The hatch over an aircraft's electronics bay needs a ledge to rest on at its rear edge, and something for its two rear screws to hold in. Please design that piece; we need 60 a year.

Datum: the middle of the opening's rear edge, on the outside of the skin, x forward. Fuselage skin and hatch are both 2 mm plastic and must lie flush. The surface is curved: it drops about 3.5 mm at 52 mm off the centre line. The opening is 116 wide with 12 mm corner radii.

The hatch's M3 screws pass square to the skin at x = 8, 34 mm either side of the centre. They are undone before most flights. An equipment tray lifts out through the opening, and its edge passes at x = 15.

Suction on the whole hatch is about 30 N at top speed, shared by four screws.

The loads are small, about 8 N a screw. The difficulty is the double curve of the skin and the frequent use of the threads. Powder-printed PA12 takes the skin's curve directly, without a tool.

The sill is a strip 25 mm long and 104 mm wide, 3.65 mm thick. It reaches 12 mm under the fuselage skin, where it is bonded, and 13 mm under the hatch, which leaves 2 mm to the passing tray. Its top follows the skin's inner face with 0.15 mm for glue. Since both skins are 2 mm thick, the hatch comes to rest flush but for the thickness of that glue: it lies 0.15 mm low. To bring it flush, the sill's top must be raised by 0.15 mm where it lies under the hatch; the program doesn't have this yet.

Plain nylon threads would wear out, so two bosses, 9 mm in diameter, take heat-set M3 inserts in 4 mm holes. The bosses stand square to the skin, and the screw heads therefore sit flat. They reach 9 mm below the outer surface, which gives each insert its full depth of material.

The part in build123d (millimetres):

```python
"""Rear hatch sill. Bonded under the edge of the hatch's opening, with two bosses for inserts.

It is drawn in its place in the aircraft: the brief's datum lies at x = 1235, y = 0, z = 81.6.
"""

import math
from bisect import bisect
from build123d import *

LEFT = 1
RIGHT = -1
UPPER = 1
SIDES = {LEFT: "Left", RIGHT: "Right"}
X, Y, Z = Vector(1, 0, 0), Vector(0, 1, 0), Vector(0, 0, 1)
CUT = Mode.SUBTRACT
HULL_WALL = 2
BOND = 0.15
DRAFT = 0.025
HULL = [(92, 48, -76, 44, 2.2, 2, -10), (170, 58, -92, 50, 2.5, 2, -10), (250, 67, -87, 53, 2.7, 2.1, -10),
        (380, 80, -71, 58, 3, 2.7, -10), (550, 94, -76, 68, 3.3, 3, -10), (700, 100, -80, 73, 3.6, 3, -10),
        (1050, 100, -81, 85, 3.6, 3, -10), (1120, 100, -81, 86, 3.6, 3, -10), (1300, 95, -79, 79, 3.3, 2.9, -10),
        (1450, 89, -76, 77, 2.8, 2.6, -10), (1580, 83, -74, 76, 2.5, 2.4, -10)]
HATCH = (1235, 1550, 58)            # aft edge, front edge, half width
HATCH_SCREW_Y = 34
HATCH_SCREW_IN = 8
SILL_W = 14


def sin(degrees):
    return math.sin(math.radians(degrees))


def cos(degrees):
    return math.cos(math.radians(degrees))


def steps(start, end, count):
    return [start + (end - start) * k / count for k in range(count + 1)]


def facing(at, normal, x_dir=None):
    """The place whose z is that normal."""
    normal = Vector(normal).normalized()
    x_dir = Vector(x_dir) if x_dir is not None else X if abs(normal.X) < 0.9 else Y
    return Location(Plane(Vector(at), x_dir - normal * x_dir.dot(normal), normal))


def point(place, at=(0, 0, 0)):
    return (place * Pos(Vector(at))).position


def way(place, along=Z):
    return point(place, along) - place.position


def block(x0, x1, y0, y1, z0, z1, mode=Mode.ADD, corner=0, axis=Axis.Z):
    solid = Solid.make_box(abs(x1 - x0), abs(y1 - y0), abs(z1 - z0), Plane((min(x0, x1), min(y0, y1), min(z0, z1))))
    add(solid.fillet(corner, solid.edges().filter_by(axis)) if corner else solid, mode=mode)


def rod(at, along, d, length, mode=Mode.ADD):
    add(Solid.make_cylinder(d / 2, length, Plane(Vector(at), z_dir=Vector(along))), mode=mode)


def spline(points):
    return Edge.make_spline([Vector(p) for p in points], parameters=list(range(len(points))))


def closed(*edges):
    """A wire of these edges, with straight lines across the gaps between them."""
    gaps = [Edge.make_line(a @ 1, b @ 0) if (a @ 1 - b @ 0).length > 1e-4 else None for a, b in zip(edges, edges[1:] + edges[:1])]
    return Wire([edge for pair in zip(edges, gaps) for edge in pair if edge is not None])


def glide(rows, x):
    """The row at x, on curves that pass through the rows and never overshoot them."""
    k = min(max(bisect([row[0] for row in rows], x) - 1, 0), len(rows) - 2)
    rate = lambda i, c: (rows[i + 1][c] - rows[i][c]) / (rows[i + 1][0] - rows[i][0])
    blend = lambda p, q: 2 * p * q / (p + q) if p * q > 0 else 0
    h = rows[k + 1][0] - rows[k][0]
    t, row = (x - rows[k][0]) / h, []
    for c in range(1, len(rows[0])):
        a, b, m = rows[k][c], rows[k + 1][c], rate(k, c)
        p, q = blend(rate(k - 1, c), m) if k else m, blend(m, rate(k + 1, c)) if k < len(rows) - 2 else m
        row.append(a + t * h * m if not 0 <= t <= 1 else
                   (1 + 2 * t) * (1 - t) ** 2 * a + t * (1 - t) ** 2 * h * p + t * t * (3 - 2 * t) * b + t * t * (t - 1) * h * q)
    return row


def on_row(row, x, angle):
    """A point of a section; the angle is 0 on the left, 90 at the crown and 270 at the keel."""
    half, keel, crown, above, below, mid = row
    n, high = (above, crown - mid) if sin(angle) >= 0 else (below, mid - keel)
    r = (abs(cos(angle)) ** n + abs(sin(angle)) ** n) ** (-1 / n)
    return Vector(x, (half - DRAFT * high * r * abs(sin(angle))) * r * cos(angle), mid + high * r * sin(angle))


def skin_points(rows, x, angles):
    """Points of the skin at x, each with its outward normal."""
    here, aft, fore = (glide(rows, x + d) for d in (0, -0.5, 0.5))
    return [(on_row(here, x, a), (on_row(here, x, a + 0.01) - on_row(here, x, a - 0.01)).cross(on_row(fore, x + 0.5, a) - on_row(aft, x - 0.5, a)).normalized()) for a in angles]


def half_section(rows, x, side, inset=0.0, rim=0.0):
    """The upper or lower half of a section, that far inside the skin, ending that far from the seam."""
    points = [p - Vector(0, n.Y, n.Z) * (inset / (1 - n.X ** 2)) for p, n in skin_points(rows, x, steps(side * 0.02, side * 179.98, 24))]
    half, *_, mid = glide(rows, x)
    half -= inset * math.hypot(1, glide(rows, x + 0.5)[0] - glide(rows, x - 0.5)[0])
    return [Vector(x, half, mid + side * rim), *points[1:-1], Vector(x, -half, mid + side * rim)]


def stations(x0, x1, step):
    return steps(x0, x1, max(round(abs(x1 - x0) / step), 3))


def dome(rows, x0, x1, inset=0.0, skirt=0.0, side=UPPER, step=12):
    """Half of a body, carried on past its seam by a skirt."""
    wires = []
    for x in stations(x0, x1, step):
        points = half_section(rows, x, side, inset)
        hem = [p + Vector(0, math.copysign(DRAFT * skirt, p.Y), -side * skirt) for p in (points[-1], points[0])]
        wires.append(closed(spline(points), Edge.make_line(*hem)) if skirt else closed(spline(points)))
    return Solid.make_loft(wires)


def on_skin(rows, x, side, y=None, z=None, inset=0.0):
    """The place on the skin, facing out: at y on the upper or lower side, or at z on the left or right side."""
    row = glide(rows, x)
    low, high = (0, side * 180) if z is None else (90 - side * 180, 90)
    for _ in range(32):
        angle = (low + high) / 2
        p = on_row(row, x, angle)
        low, high = (angle, high) if (p.Y > y if z is None else p.Z < z) else (low, angle)
    p, n = skin_points(rows, x, [angle])[0]
    return facing(p - n * inset, n)


def hatch_screws(x):
    return [on_skin(HULL, x, UPPER, y=side * HATCH_SCREW_Y) for side in SIDES]


def hatch_ends():
    return {"Rear": (HATCH[0], 1), "Front": (HATCH[1], -1)}


end = "Rear"

x, inward = hatch_ends()[end]
with BuildPart() as piece:
    add(dome(HULL, x - SILL_W, x + SILL_W, HULL_WALL + BOND, 2))
    add(dome(HULL, x - SILL_W - 1, x + SILL_W + 1, HULL_WALL + 3.8, 4), mode=CUT)
    block(x - SILL_W + 2, x + SILL_W - 1, -HATCH[2] + 6, HATCH[2] - 6, 30, 100, Mode.INTERSECT)
    for at in hatch_screws(x + inward * HATCH_SCREW_IN):
        rod(point(at, Z * -3), -way(at), 9, 6)
        rod(at.position, -way(at), 4, 12, CUT)

result = piece.part
```
